Needed: the floor of a dough mixer's head, 300 a year. Everything in the head hangs from it or stands on it. Datum: spiral axis, x rearward, mm.

- Walls, inside: y ±165, rear x 559 with 3 mm bend radius; round nose radius 167 about x −3.
- Spiral housing from below: 86 register, four M8 on a 112 circle at 45°.
- Central shaft at x 188: its 52 bearing lies under the floor and must be held up to it; a 33 ring turns inside. Four M8 on an 84 circle at 45°.
- Motor, 165 across, passes through at x 418, shifting 21 fore or aft on a 12 rod at (418, 120). It is lifted in from below 40 off its place, toward −y.
- M8 bolts: breaker bar, radius 102 at ±22° and ±45° from forward; collar (51, ±133.6); chain tensioner (94, 100.2) and (94, 118.2); guard brake (−5, −119), from below.
- Cables: 14 grommets at (145, ±135).

Loads, 309 below: 1,150 N on the spiral, 580 N on the bar.

The spiral's side force arrives as 1,150 × 0.309 = 355 Nm at its housing, so the worst of the four bolts pulls with about 355 / 0.112 = 3.2 kN. I choose 8 mm S235 plate. It gives an M8 thread one full diameter of engagement, so the housings, bar, collar and tensioner all bolt straight into the floor without nuts.

One laser cut makes the outline and every hole, which keeps the shaft centres true to each other; the threads are tapped afterwards. The central shaft's hole is 46 mm: smaller than the 52 mm bearing, so the plate holds its outer ring, and wide of the turning ring. The motor's opening is 215 × 225 mm with 20 mm corners, leaving 22 mm in front of the motor and 27 mm behind for its swing. Rear corners have a 6 mm radius to clear the wall's bend. The floor is welded in and powder coated.

CAD program (FreeCAD, mm):

```python
"""Head floor. The origin is 140 mm in front of the spiral axis, on the floor's underside."""

from math import cos, pi, radians, sin, sqrt

import FreeCAD as App
import Part
from FreeCAD import Vector

SHEET = 3
PLATE = 8
REAR = 702
HEAD_HALF = 168
NOSE_R = 170
NOSE_X = 137
GROMMET_HOLE, GROMMETS = 14, [(285, -135), (285, 135)]
PIVOT_X = 135
SWITCH_W = 30
SWITCH_MOUNT_T = 5
CAM_W = 8
CAM_HUB_L = 32
CAM_Y = HEAD_HALF - SHEET - SWITCH_MOUNT_T - SWITCH_W / 2
BRAKE_T = 20
BRAKE_Y = CAM_W / 2 + CAM_HUB_L - BRAKE_T / 2 - CAM_Y
SPIRAL_X, CENTRAL_X, MOTOR_X = 140, 328, 558
BEARING_D = 52
SHAFT_HOLE = 46
HOUSING_PCD = 112
CARRIER_PCD = 84
HOUSING_SPIGOT = 86
HOUSING_HOLE = HOUSING_SPIGOT + 0.5
TEETH = 24
CHAIN_PITCH = 12.7
PITCH_R = CHAIN_PITCH / 2 / sin(pi / TEETH)
CHAIN_H = 11.8
CHAIN_BEND = 15
IDLER_R = (BEARING_D + CHAIN_H) / 2
CHAIN_RUN = ((CENTRAL_X - SPIRAL_X) / 2 - (PITCH_R + IDLER_R) * sin(radians(CHAIN_BEND))) / cos(radians(CHAIN_BEND))
IDLER = ((SPIRAL_X + CENTRAL_X) / 2, (PITCH_R + IDLER_R) * cos(radians(CHAIN_BEND)) - CHAIN_RUN * sin(radians(CHAIN_BEND)))
ARM_BOLTS = (42, 60)
HINGE = (MOTOR_X, 120)
HINGE_D = 12
BREAKER_X = 38
BREAKER_BOLTS = [(SPIRAL_X - (SPIRAL_X - BREAKER_X) * cos(radians(a)), (SPIRAL_X - BREAKER_X) * sin(radians(a))) for a in (-45, -22, 22, 45)]
COLLAR_R = 213
TAB_ANGLE = 35
TAB_HOLE = 20


def upright_edges(shape):
    return [e for e in shape.Edges if e.BoundBox.ZLength > PLATE / 2]


def area(x0, y0, x1, y1, radius):
    """A rounded rectangle between two corners, as thick as the plate."""
    box = Part.makeBox(x1 - x0, y1 - y0, PLATE, Vector(x0, y0, 0))
    return box.makeFillet(radius, upright_edges(box))


def holes(d, *places):
    """Round holes, as deep as the plate."""
    return [Part.makeCylinder(d / 2, PLATE, Vector(x, y, 0)) for x, y in places]


def bolt_circle(pcd, x=0, count=4):
    return [(x + pcd / 2 * cos((2 * i + 1) * pi / count), pcd / 2 * sin((2 * i + 1) * pi / count)) for i in range(count)]


def head_plan(inset, rear):
    """The head's outline, set in from its outer faces."""
    r, y = NOSE_R - inset, HEAD_HALF - inset
    x = NOSE_X - sqrt(r**2 - y**2)
    nose = Part.Arc(Vector(x, y, 0), Vector(NOSE_X - r, 0, 0), Vector(x, -y, 0)).toShape()
    sides = Part.makePolygon([Vector(x, -y, 0), Vector(rear, -y, 0), Vector(rear, y, 0), Vector(x, y, 0)])
    return Part.Face(Part.Wire([nose] + sides.Edges))


TAB_BOLTS = [((COLLAR_R + TAB_HOLE) * cos(radians(side * TAB_ANGLE)), (COLLAR_R + TAB_HOLE) * sin(radians(side * TAB_ANGLE))) for side in (-1, 1)]

floor = head_plan(SHEET, REAR - SHEET).extrude(Vector(0, 0, PLATE))
rear_corners = [e for e in upright_edges(floor) if e.CenterOfMass.x > MOTOR_X]
floor = floor.makeFillet(2 * SHEET, rear_corners)
floor = floor.cut(
    [area(MOTOR_X - 105, -125, MOTOR_X + 110, 100, 20)]
    + holes(HOUSING_HOLE, (SPIRAL_X, 0))
    + holes(SHAFT_HOLE, (CENTRAL_X, 0))
    + holes(HINGE_D + 0.5, HINGE)
    + holes(GROMMET_HOLE, *GROMMETS)
    + holes(9, (PIVOT_X, BRAKE_Y))
    + holes(8, *bolt_circle(HOUSING_PCD, SPIRAL_X), *bolt_circle(CARRIER_PCD, CENTRAL_X), *BREAKER_BOLTS, *TAB_BOLTS,
            *[(IDLER[0], IDLER[1] + y) for y in ARM_BOLTS])
)

result = floor
Part.show(result)
```
